Please design the tray for the harvesting cart's electrical units, 7 kg in all. It must lift out with everything on it.

It lies on two 30 mm tubes along y, at x = ±125 mm, with M6 threads at y = ±330. Posts limit it to 738 mm in y; the body leaves 480 mm in x. From 41 mm above the tubes, a 30 mm wide rail at x = 0 reaches in over the rear end as far as y = -337.

Each unit has two ears, 2 mm thick, for M4 screws from above. Middle x, y / hole distance along y:

- Arm boxes -100, -156 and -100, 163 / 276
- Computer 100, 208 / 184
- Traction controller 155, -227 / 164
- Steering driver 115, -82 / 84
- Network switch 125, 58 / 74
- Converter 58, 58 / 74
- Safety relay 10, 48 / 94
- Contactors 60, -272 and 60, -182 / 69
- Precharge 40, -92 / 64
- Fuse box 183, 63 / 64
- Fuse block 180, -57 / 134

Cables pass down at 5, -302 and 0, 313 through 36 mm grommets. Humid air. Ten a year.

Thirteen units with two screws each make 26 small threads, all worked from above. That settles the thickness: in 4.76 mm sheet an M4 thread has nearly seven turns, so no nuts are needed underneath. An M4 x 6 screw through a 2 mm ear goes 4 mm deep, and its tip stays inside the sheet.

I use flat 5052-H32 aluminium, which stands humid air without paint. It is laser cut, then drilled and tapped.

The tray is 420 x 690 mm. This keeps every M4 hole at least 27 mm from the edge, and leaves 24 mm to the posts at each end for lifting it in and out. Its rear edge lies 8 mm under the rail, so it is raised 20 mm, moved 15 mm toward +y, and then lifted out past the rail with 7 mm to spare. It needs no folded edges: the tubes carry it along its length, and only 85 mm overhangs beyond their middles.

Four 6.6 mm holes take the M6 screws, and two 36 mm holes the grommets.

The part in CadQuery (millimetres):

```python
"""Equipment tray. Its middle is x = y = 0, as in the brief, and its underside z = 0.
In BEARER_Y, UNITS and SHELF_HOLES, y counts from the rear edge of the cart's deck; the tray's middle is at SHELF_Y = 602 there."""

import cadquery as cq

SIDES = (-1, 1)
CLEAR = {2.5: 2.9, 3: 3.4, 4: 4.5, 5: 5.5, 6: 6.6, 8: 9}  # clearance holes
PLATE = 4.76
BEARER_Y = (218, 986)
CABLE_HOLE = 36
FRAME_X = 125
SHELF = (420, 690)
SHELF_BOLTS = 660
SHELF_Y = sum(BEARER_Y) / 2
UNITS = {"Arm control box": ((160, 262, 76), ((-100, 446), (-100, 765))), "Computer": ((150, 170, 60), ((100, 810),)), "Traction controller": ((85, 150, 45), ((155, 375),)),
         "Steering driver": ((55, 70, 25), ((115, 520),)), "Network switch": ((70, 60, 28), ((125, 660),)), "Converter": ((55, 60, 32), ((58, 660),)),
         "Safety relay": ((25, 80, 90), ((10, 650),)), "Contactor": ((50, 55, 70), ((60, 330), (60, 420))), "Precharge unit": ((35, 50, 30), ((40, 510),)),
         "Fuse box": ((35, 50, 30), ((183, 665),)), "Fuse block": ((40, 120, 35), ((180, 545),))}
EAR = 7
SHELF_HOLES = ((5, 300), (0, 915))


def unit_screws(name):
    (w, length, h), places = UNITS[name]
    return [(x, y + side * (length / 2 + EAR)) for x, y in places for side in SIDES]


result = (
    cq.Workplane("XY")
    .box(*SHELF, PLATE, centered=(True, True, False))
    .edges("|Z")
    .fillet(10)
    # bolts to the frame
    .faces(">Z")
    .workplane(origin=(0, 0, PLATE))
    .rarray(2 * FRAME_X, SHELF_BOLTS, 2, 2)
    .hole(CLEAR[6])
    # cable holes
    .faces(">Z")
    .workplane(origin=(0, 0, PLATE))
    .pushPoints([(x, y - SHELF_Y) for x, y in SHELF_HOLES])
    .hole(CABLE_HOLE)
    # M4 threads for the units, at the thread's diameter
    .faces(">Z")
    .workplane(origin=(0, 0, PLATE))
    .pushPoints([(x, y - SHELF_Y) for name in UNITS for x, y in unit_screws(name)])
    .hole(4)
)
```
